This cover closes the right half of a bench robot's base against drips and fingers. Measure x from the base's centre plane, y rearward from the column's front face, z from the bench.

Front and rear panels meet it at y = −372 and 113.5; their outline is 242 mm from centre, z = 20 to 134, with 16 mm top corners. The frame inside reaches x = 239, but from y = 0 rearward it reaches 242.5, where the column bolts straight to it, up to z = 113.5. Two end blocks offer faces at x = 65 with M3 threads at y = −364 and 104, z = 150; between them a saddle passes at z = 145. The frame's underside, z = 21.5, has an M6 foot thread at (230, −345) and an M4 thread at (230, −14). Polyurethane pads at x = 70, y = −50 and −210 rise to z = 133.5. A bottom panel, z = 20 to 21.5, ends at x = 207.5, but from y = −4 rearward it reaches 242. A strip over the drive has end flaps, out to x = 67.5, that come down to z = 134.3 at y = −371.5 and 111.5. The cover must be earthed; 200 are needed a year.

One bent sheet can follow the panels' outline from the inner drive round to the underside, so I laser-cut it from 1.5 mm DC01, bend it and powder coat it. The shoulder is rolled to 16 mm outside to run on from the panels.

An upright lip at the inner edge stops drips. It ends at z = 144, 1 mm under the saddle, and rises to 156 only at the end blocks, where two tabs take the M3 screws. A hem turns in under the frame, where the foot and one M4 screw hold it. The top's underside is at 132.5, so the polyurethane pads are squeezed 1 mm and keep the wide panel from drumming.

From y = −5 rearward the hem and the side are cut away up to z = 114.5, so no sheet or paint lies between column and frame. That leaves only 3.5 mm of flat below the shoulder, too little for the bending tools, so small bridges hold the waste in place until the sheet is bent. A 4 mm hole in the hem takes a pressed earth stud. The hole and a 14 mm circle round it on the inside are masked before coating, so that stud and earth lug meet bare steel.

CAD program (FreeCAD, mm):

```python
"""Right shell."""

import math
import FreeCAD as App
import Part
from FreeCAD import Vector

DOWN = Vector(0, 0, -1)
RIGHT = Vector(1, 0, 0)
BACK = Vector(0, 1, 0)
CLEAR = {3: 3.4, 4: 4.5, 6: 6.6}
SHEET = 1.5
EDGE_BREAK = 0.3  # brushed on at the bench, where a piece is too large for the tumbler


def both(half, centre=0):
    return centre - half, centre + half


TRAVEL = 300
CARRIAGE_HALF = 56
STOP_GAP = 22
END_AT, END_T = TRAVEL / 2 + CARRIAGE_HALF + STOP_GAP, 12
END_MID = END_AT + END_T / 2
BASE_HALF, BASE_FRONT, BASE_REAR, BASE_TOP, BASE_R, FOOT_H = 242, -372, 115, 134, 16, 20
FRAME_REAR = BASE_REAR - SHEET
Y_CENTRE = -130
DECK = 113.5
FOOT = Vector(230, -345, FOOT_H)
SHELL_LIP, SHELL_LIP_Z, SHELL_HEM, SHELL_TAB_Z = 65, 144, 208, 150
SHELL_SCREW = Vector(230, -14, FOOT_H)
SHELL_EARTH = Vector(222, -180, FOOT_H)


def outline(*corners):
    """A face through corners (x, y) or (x, y, radius)."""
    points = [Vector(c[0], c[1], 0) for c in corners]
    bends = []
    for i, corner in enumerate(corners):
        p = points[i]
        if len(corner) == 2:
            bends.append([p])
            continue
        radius = corner[2]
        a = (points[i - 1] - p).normalize()
        b = (points[(i + 1) % len(points)] - p).normalize()
        half = a.getAngle(b) / 2
        start = p + a * (radius / math.tan(half))
        middle = p + (a + b).normalize() * (radius / math.sin(half) - radius)
        end = p + b * (radius / math.tan(half))
        bends.append([start, middle, end])
    edges = []
    for bend, following in zip(bends, bends[1:] + bends[:1]):
        if len(bend) == 3:
            edges.append(Part.Arc(*bend).toShape())
        edges.append(Part.LineSegment(bend[-1], following[0]).toShape())
    return Part.Face(Part.Wire(edges))


def oblong(x, y, r):
    return outline((x[0], y[0], r), (x[1], y[0], r), (x[1], y[1], r), (x[0], y[1], r))


def prism(face, axis, span):
    """Extrudes a face along x, drawn in (y, z), or along y, drawn in (x, z), from span[0] to span[1]."""
    way, turn = {
        "x": (RIGHT, App.Rotation(Vector(1, 1, 1), 120)),
        "y": (BACK, App.Rotation(Vector(1, 0, 0), 90)),
    }[axis]
    face.Placement = App.Placement(way * span[0], turn)
    return face.extrude(way * (span[1] - span[0]))


def block(x, y, z):
    return Part.makeBox(x[1] - x[0], y[1] - y[0], z[1] - z[0], Vector(x[0], y[0], z[0]))


def hole(point, out, d, depth):
    """The cutter of a plain hole."""
    return Part.makeCylinder(d / 2, depth, point, out * -1)


def break_edges(sheet, t, edge):
    """Breaks the outline, slots and windows of a sheet piece, t thick, on both of its faces; round holes stay as cut."""
    skins = [f for f in sheet.Faces if f.Area > t * sum(e.Length for e in f.Edges) / 2]
    rims = [e for f in skins for e in f.Edges if not e.isClosed()]
    return sheet.makeChamfer(edge, [e for e in rims if sum(e.isSame(other) for other in rims) == 1])


def make_right_shell(edge=EDGE_BREAK):
    lip = SHELL_LIP + SHEET
    section = outline(
        (lip, SHELL_TAB_Z + 6),
        (lip, BASE_TOP, SHEET),
        (BASE_HALF, BASE_TOP, BASE_R),
        (BASE_HALF, FOOT_H, 2 * SHEET),
        (SHELL_HEM, FOOT_H),
        (SHELL_HEM, FOOT_H + SHEET),
        (BASE_HALF - SHEET, FOOT_H + SHEET, SHEET),
        (BASE_HALF - SHEET, BASE_TOP - SHEET, BASE_R - SHEET),
        (SHELL_LIP, BASE_TOP - SHEET, 2 * SHEET),
        (SHELL_LIP, SHELL_TAB_Z + 6),
    )
    part = prism(section, "y", (BASE_FRONT, FRAME_REAR))
    cuts = [prism(oblong(both(END_AT, Y_CENTRE), (SHELL_LIP_Z, 170), 3), "x", (60, 70))]
    for y in ((-400, Y_CENTRE - END_AT - END_T), (Y_CENTRE + END_AT + END_T, 140)):
        cuts.append(block((60, lip + 2.5), y, (120, 170)))
    cuts.append(prism(oblong((-5, 140), (0, DECK + 1), 3), "x", (200, 250)))
    for y in both(END_MID, Y_CENTRE):
        cuts.append(hole(Vector(lip, y, SHELL_TAB_Z), RIGHT, CLEAR[3], SHEET))
    cuts.append(hole(FOOT, DOWN, CLEAR[6], SHEET))
    cuts.append(hole(SHELL_SCREW, DOWN, CLEAR[4], SHEET))
    cuts.append(hole(SHELL_EARTH, DOWN, 4, SHEET))
    part = part.cut(cuts).removeSplitter().Solids[0]
    return break_edges(part, SHEET, edge)


result = make_right_shell()
Part.show(result)
```
